Please design the lid for a wafer robot's forearm, which is a trough with a belt, an air tube and leads inside. Take the elbow axis as x = 0 and the forearm's top rim as z = 0.

The forearm's ends have a radius of 46 mm and are centred on the elbow and on the wrist, at x = 185. Its rim is 6.5 mm wide, with M2.5 threads at x = 5 and 172, 42.5 mm to each side. At the wrist a seal ring, 70.2 mm across, has to stand up through the lid and be glued to it; its 76 mm flange lies underneath. The hand turns above the forearm, and its underside passes at z = 4. The lid carries no load. It is wiped down in a Class 100 room, so it should have no ledges or standing screw heads. Numbers: 240 a year.

With the hand only 4 mm above the rim, the lid is a flat sheet of 2 mm, which leaves 2 mm of air. A folded or raised lid has no room.

Two millimetres is also enough to sink the screws. An M2.5 countersunk head is 5.6 mm across and needs about 1.35 mm of depth, so it lies flush and 0.65 mm of straight hole remains below.

The outline follows the forearm: two 46 mm radii, 185 mm apart. That leaves no ledge to hold dirt. At the wrist a 70.5 mm hole gives the seal ring 0.15 mm all round for glue, and the ring's flange lies against the underside. Outside the hole 10.7 mm of sheet is left.

I cut it by laser from 5052-H32, then drill and countersink the four holes in a jig. The closed hole has a price: the lid comes off only after the hand.

The part in CadQuery (millimetres):

```python
"""Forearm cover."""

import cadquery as cq

CLEAR = {2.5: 2.9, 3: 3.4, 4: 4.5, 5: 5.5, 6: 6.6, 8: 9}
SINK = 2.24  # countersunk head, in diameters

LINK = 185
LID = 2
FOREARM_R = 46
FOREARM_SCREWS = [(x, y) for x in (5, 172) for y in (-42.5, 42.5)]
SEAL_GROOVE = (63, 71)
SEAL_GAP = 0.4
SEAL_OUT = SEAL_GROOVE[1] - 2 * SEAL_GAP

cover = (
    cq.Workplane("XY")
    .center(LINK / 2, 0)
    .slot2D(LINK + 2 * FOREARM_R, 2 * FOREARM_R)
    .extrude(LID)
    .faces(">Z")
    .workplane(origin=(0, 0, LID))
    .pushPoints(FOREARM_SCREWS)
    .cskHole(CLEAR[2.5], SINK * 2.5, 90)
    .pushPoints([(LINK, 0)])
    .hole(SEAL_OUT + 0.3)
)

result = cover
```
